- Passes the drive of a transformer's tap changer from its input shaft to a gear beside it, one turn per tap change.
- Datum: the top of the shaft's upper bearing. The inner ring is 27 mm outside; the fixed outer ring begins at 27.6 mm.
- Shaft: 19.95 mm, upright, with a cross hole for a 6 mm pin 40.2 mm above datum.
- Mating gear: bronze, module 2.5, 32 teeth, 20° pressure angle, 80 mm away, teeth from 10 to 30 mm above datum. Backlash 0.2 mm, shared equally.
- Above the teeth, a crank sweeps a 37 mm radius about the mating gear's axis. A coupling begins 108 mm above datum.
- Torque: the motor's limiter slips at 7 N·m; x 10 in the worm gear = 70 N·m before losses.
- Runs in the switch's oil, both ways, 7300 changes a year.
- 200 a year.

A 1:1 ratio at 80 mm centres makes this a gear of 32 teeth, module 2.5, with a 20 mm face. At 70 N·m the teeth carry 70 / 0.04 = 1750 N. That bends them by 1750 / (20 x 2.5 x 0.365) = 96 MPa. Hardened and tempered 42CrMo4 takes this easily and runs well against bronze. At 200 a year the gear is turned from bar and hobbed.

The lower hub is 26 mm across and 10 mm high. It stands on the bearing's inner ring alone and lifts the teeth to their mate. A hub wider than 27.6 mm would rub on the fixed outer ring.

The pin goes through an upper hub, 40 mm across and 20 mm high, so that its hole does not cut the teeth. With 10 mm of wall on each side, the pin presses on the hub with 70 / 0.03 / 60 = 39 MPa. The hub stays well clear of the crank. Both hubs meet the gear in 1 mm fillets.

The part in CadQuery (millimetres):

```python
"""Input gear."""

from math import acos, cos, degrees, pi, radians, sin, tan
import cadquery as cq

PIN_GRIP = 0.02
EDGE = 0.5  # chamfer round the lower hub's end
MODULE, TEETH, BACKLASH, GEAR_W, GEAR_HUB = 2.5, 32, 0.2, 20, 10
JOURNAL = 20
SHOULDER = 26
CRANK_T = 20
GEAR_TOP = GEAR_HUB + GEAR_W
CROSS_PIN_Z = GEAR_TOP + 0.2 + CRANK_T / 2
RIM = 60
UPPER_HUB = 40


def polar(r, angle):
    return r * cos(radians(angle)), r * sin(radians(angle))


def gear_teeth(first):
    """Involute teeth of 20 degrees, each thinner by half the backlash; first is the angle of one tooth's middle."""
    pitch = MODULE * TEETH / 2
    base, root, tip = pitch * cos(radians(20)), pitch - 1.25 * MODULE, pitch + MODULE

    def half_tooth(r):
        involute = [tan(a) - a for a in (radians(20), acos(base / r))]
        return degrees((pi * MODULE - BACKLASH) / 2 / (2 * pitch) + involute[0] - involute[1])

    radii = [base + (tip - base) * k / 4 for k in range(5)]
    foot = half_tooth(base)
    teeth = cq.Workplane("XY", origin=(0, 0, GEAR_HUB)).moveTo(*polar(root, first - foot))
    for k in range(TEETH):
        middle = first + k * 360 / TEETH
        rising, falling = [[polar(r, middle + s * half_tooth(r)) for r in radii] for s in (-1, 1)]
        teeth = (
            teeth.lineTo(*rising[0])
            .spline(rising[1:], includeCurrent=True)
            .threePointArc(polar(tip, middle), falling[-1])
            .spline(falling[-2::-1], includeCurrent=True)
            .lineTo(*polar(root, middle + foot))
            .threePointArc(polar(root, middle + 180 / TEETH), polar(root, middle + 360 / TEETH - foot))
        )
    return teeth.close().extrude(GEAR_W)


blank = (
    cq.Workplane("XZ")
    .polyline([
        (0, 0),
        (SHOULDER / 2, 0),
        (SHOULDER / 2, GEAR_HUB),
        (RIM / 2, GEAR_HUB),
        (RIM / 2, GEAR_TOP),
        (UPPER_HUB / 2, GEAR_TOP),
        (UPPER_HUB / 2, GEAR_TOP + CRANK_T),
        (0, GEAR_TOP + CRANK_T),
    ])
    .close()
    .revolve(360, (0, 0, 0), (0, 1, 0))
)
blank = (
    blank.edges("%CIRCLE")
    .filter(lambda e: e.radius() < RIM / 2 - 1 and GEAR_HUB - 0.1 < e.Center().z < GEAR_TOP + 0.1)
    .fillet(1)
)
blank = blank.faces("<Z").edges().chamfer(EDGE)

bore = cq.Workplane("XY").circle(JOURNAL / 2).extrude(GEAR_TOP + CRANK_T)
pin_hole = cq.Workplane("XZ", origin=(0, 0, CROSS_PIN_Z)).circle((6 - PIN_GRIP) / 2).extrude(60, both=True)

result = blank.union(gear_teeth(0)).cut(bore).cut(pin_hole)
```
